- Job: one of two upright ribs that prop the overhanging top of a robot's welded pedestal.
- Datum: the corner where the post's front face meets the top of the foot plate.
- Post: its face rises 615 mm from the datum.
- Foot plate: runs 85 mm forward.
- Top plate: its underside lies at 615 mm and runs 970 mm forward. It needs support past the cross plate below it.
- A cross plate, 84 mm high and 20 mm thick, joins both ribs under the top plate, from 860 to 880 mm forward.
- Load: up to 11 kN downward on each rib at its forward end.
- Indoors, in oil mist.
- 80 a year.

The rib is a cantilever with its load at the tip, so its depth should grow toward the post. I cut it from 20 mm S235 plate, which welds readily to post, foot and top plate.

The top edge is 890 mm long, which takes it 10 mm past the cross plate. The tip is 84 mm deep, to match the cross plate. The lower edge slopes down to a knee 182 mm above the foot, and a leg 75 mm wide stands on the foot within the 85 mm there. A radius of 60 mm eases the knee's inner corner.

Two 90 mm holes save 2 kg. At the outer one the rib is 237 mm deep: 11 kN x 357 mm over a section modulus of 177,000 mm³ gives 22 MPa. At the inner hole it is about 20 MPa, so the taper uses the plate evenly.

CAD program (build123d, mm):

```python
"""Gusset."""

from build123d import *

PLATE_T, RIB_T = 25, 20
PEDESTAL_H = 665
POST_H = PEDESTAL_H - 2 * PLATE_T
GUSSET_L = 890
GUSSET_LEG = 75
GUSSET_KNEE = 182
GUSSET_TIP = 84
GUSSET_R = 60
GUSSET_HOLES, GUSSET_HOLE_D = [(185, 352), (533, 503)], 90

with BuildPart() as gusset:
    with BuildSketch() as outline:
        Polygon((0, 0), (GUSSET_LEG, 0), (GUSSET_LEG, GUSSET_KNEE), (GUSSET_L, POST_H - GUSSET_TIP), (GUSSET_L, POST_H), (0, POST_H), align=None)
        fillet(outline.vertices().sort_by_distance((GUSSET_LEG, GUSSET_KNEE))[0], GUSSET_R)
        with Locations(*GUSSET_HOLES):
            Circle(GUSSET_HOLE_D / 2, mode=Mode.SUBTRACT)
    extrude(amount=RIB_T)

result = gusset.part
```
